On a crop-spraying multirotor, this piece joins a propeller motor to the end of its arm tube and houses the motor's speed controller. Origin: where motor axis and arm axis cross; x points outward along the arm, z toward the motor.

- Motor: 60 mm base seated at z = 19, four M4 on a 36 mm circle at 45°; its leads come through an 11 mm hole at x = -23.
- Arm tube: 30 mm h10, ending at x = -60, with a vertical 3 mm spring-pin hole at x = -66. The controller's supply and signal leads run through it, and the supply leads' XT60 plug, 15.5 x 8 mm, must pass the mount too.
- Controller with plugs: x -34 to 26, y ±20, up to z = 5. It comes in on a lid whose joint face is z = -13, held by M3 screws at (-52, ±15) and (33, ±15).
- Breather: snaps into a 6 mm hole in a 2 mm wall, on the +y flank at x = -4, z = -4.
- Thrust 80 N along z, either way; motor torque 2.6 N m.
- Half are fitted upside down, in spray.
- 960 a year.

The piece is a closed box and a precise tube clamp in one. I mill it from 6061-T6 bar: a casting would need a tool for 960 a year and still have to be bored.

The body is 50 mm wide and runs from x = -56 to 42. Its bay opens toward the lid, so one cutter reaches all of it. The side walls are 2 mm, as the breather needs. The deck is 4 mm, which leaves an M4 x 10 screw 6 mm of thread in the motor.

Behind the body a 36 mm sleeve takes the tube, bored 30.02 mm and 30 mm deep. A 1.5 mm slit and two M3 screws close it, and a 3 mm hole lets the spring pin set the motor upright. A 22 mm way leads the cables on into the bay.

The body is weakest where the bay begins. There, 80 N x 48 mm = 3.8 N m gives about 4 MPa, so fit and sealing set the sizes, not strength.

The model, in build123d:

```python
"""Motor mount."""

from math import acos, atan2, cos, hypot, radians, sin
from build123d import *

UP = (Align.CENTER, Align.CENTER, Align.MIN)
DOWN = (Align.CENTER, Align.CENTER, Align.MAX)
CLEAR = {3: 3.4, 4: 4.5, 5: 5.5}  # clearance holes by thread
LEAD_IN = 0.5
WAY_D = 22
TUBE_D = 30
TUBE_SEAT_D = TUBE_D + 0.02  # bored H7 for h10 drawn tube, so that the short pinch sleeves close on it
SLEEVE_D, EAR_Y, EAR_H = 36, 25, 14
PINCH_AT, PINCH_Y, PINCH_SEAT, PINCH_HEAD_D = (7, 17), 20.5, 5, 6
SLIT_W, SLIT_SAW_D, SLIT_SAW_Y, SLIT_RUN = 1.5, 40, 31, 14.5
CLOCK_D = 3
CLOCK_AT = 6
MOUNT_W, MOUNT_MOUTH, MOUNT_DEPTH, MOUNT_BACK, MOUNT_NOSE, MOUNT_CORNER, MOUNT_ROUND = 50, -90, 30, -56, 42, 12, 5
DECK_Z = 19
DECK_T = 4
LID_Z = -13
BAY_X, BAY_L, BAY_W, BAY_CORNER, BAY_TIP, BAY_TIP_W = -9.5, 77, 46, 5.5, 39.5, 20  # room for the speed controller
LID_HOLES, LID_TAP = [(x, y) for x in (-52, 33) for y in (-15, 15)], 7.5
PHASE_X, PHASE_HOLE_D = -23, 11
BREATHER_AT = (-4, -4)
BREATHER_HOLE = 6
MOTOR_PCD = 36


def turned(point, angle):
    """A point of the plane, turned anticlockwise about the origin."""
    a = radians(angle)
    return point[0] * cos(a) - point[1] * sin(a), point[0] * sin(a) + point[1] * cos(a)


def tangent(centre, radius, point, side):
    """Where a line from the point touches the circle; side 1 is anticlockwise from the point."""
    dx, dy = point[0] - centre[0], point[1] - centre[1]
    a = atan2(dy, dx) + side * acos(radius / hypot(dx, dy))
    return centre[0] + radius * cos(a), centre[1] + radius * sin(a)


def cross_pattern(pcd):
    return [turned((pcd / 2, 0), 45 + 90 * k) for k in range(4)]


def sleeve_section():
    """A round sleeve drawn out into an ear for the pinch screws."""
    upper, lower = (tangent((0, 0), SLEEVE_D / 2, (EAR_Y, side * EAR_H / 2), side) for side in (1, -1))
    with BuildSketch() as section:
        with BuildLine():
            Polyline(lower, (EAR_Y, -EAR_H / 2), (EAR_Y, EAR_H / 2), upper)
            ThreePointArc(upper, (-SLEEVE_D / 2, 0), lower)
        make_face()
    return section.sketch


def pinch_sleeve(length, depth):
    """Slit clamp for an arm tube; its mouth lies at x = 0 and looks along +x."""
    with BuildPart() as sleeve:
        extrude(Plane.YZ * sleeve_section(), -length, dir=(1, 0, 0))
        with Locations(Plane.YZ):
            Cylinder(TUBE_SEAT_D / 2, depth, align=DOWN, mode=Mode.SUBTRACT)
            Cone(TUBE_SEAT_D / 2, TUBE_SEAT_D / 2 + LEAD_IN, LEAD_IN, align=DOWN, mode=Mode.SUBTRACT)
        with BuildSketch():
            with Locations((0, SLIT_SAW_Y)):
                SlotCenterToCenter(2 * SLIT_RUN, SLIT_SAW_D)
        extrude(amount=SLIT_W / 2, both=True, mode=Mode.SUBTRACT)
        with Locations(*[(-x, PINCH_Y) for x in PINCH_AT]):
            Cylinder(1.5, SLEEVE_D, mode=Mode.SUBTRACT)
            Cylinder(CLEAR[3] / 2, SLEEVE_D, align=UP, mode=Mode.SUBTRACT)
            with Locations((0, 0, PINCH_SEAT)):
                Cylinder(PINCH_HEAD_D / 2, SLEEVE_D, align=UP, mode=Mode.SUBTRACT)
        with Locations((CLOCK_AT - depth, 0)):
            Cylinder(CLOCK_D / 2, SLEEVE_D, align=UP, mode=Mode.SUBTRACT)
    return sleeve.part


def mount_plan(back):
    with BuildSketch() as plan:
        with Locations((back, 0)):
            Rectangle(MOUNT_NOSE - back, MOUNT_W, align=(Align.MIN, Align.CENTER))
        fillet(plan.vertices().group_by(Axis.X)[-1], MOUNT_CORNER)
    return plan.sketch


def controller_bay():
    with BuildSketch() as bay:
        with Locations((BAY_X, 0)):
            RectangleRounded(BAY_L, BAY_W, BAY_CORNER)
        RectangleRounded(2 * BAY_TIP, BAY_TIP_W, BAY_CORNER)
    return bay.sketch


with BuildPart() as mount:
    extrude(Plane.XY.offset(LID_Z) * mount_plan(MOUNT_BACK), DECK_Z - LID_Z)
    fillet(mount.edges().group_by(Axis.Z)[-1].sort_by(Axis.X)[1:], MOUNT_ROUND)
    extrude(Plane.XY.offset(LID_Z) * controller_bay(), DECK_Z - DECK_T - LID_Z, mode=Mode.SUBTRACT)
    with Locations(Location((MOUNT_MOUTH, 0, 0), (0, 0, 180))):
        add(pinch_sleeve(MOUNT_BACK - MOUNT_MOUTH, MOUNT_DEPTH))
    with Locations(Plane.YZ):
        Cylinder(WAY_D / 2, -MOUNT_MOUTH, align=DOWN, mode=Mode.SUBTRACT)
    with Locations((0, 0, DECK_Z)):
        with Locations(*cross_pattern(MOTOR_PCD)):
            Hole(CLEAR[4] / 2, DECK_T)
        with Locations((PHASE_X, 0)):
            Hole(PHASE_HOLE_D / 2, DECK_T)
    with Locations((0, 0, LID_Z)), Locations(*LID_HOLES):
        Cylinder(1.5, LID_TAP, align=UP, mode=Mode.SUBTRACT)
        Cylinder(1.25, LID_TAP + 2, align=UP, mode=Mode.SUBTRACT)
    with Locations(Plane.XZ), Locations(BREATHER_AT):
        Cylinder(BREATHER_HOLE / 2, MOUNT_W, align=DOWN, mode=Mode.SUBTRACT)

result = mount.part
```
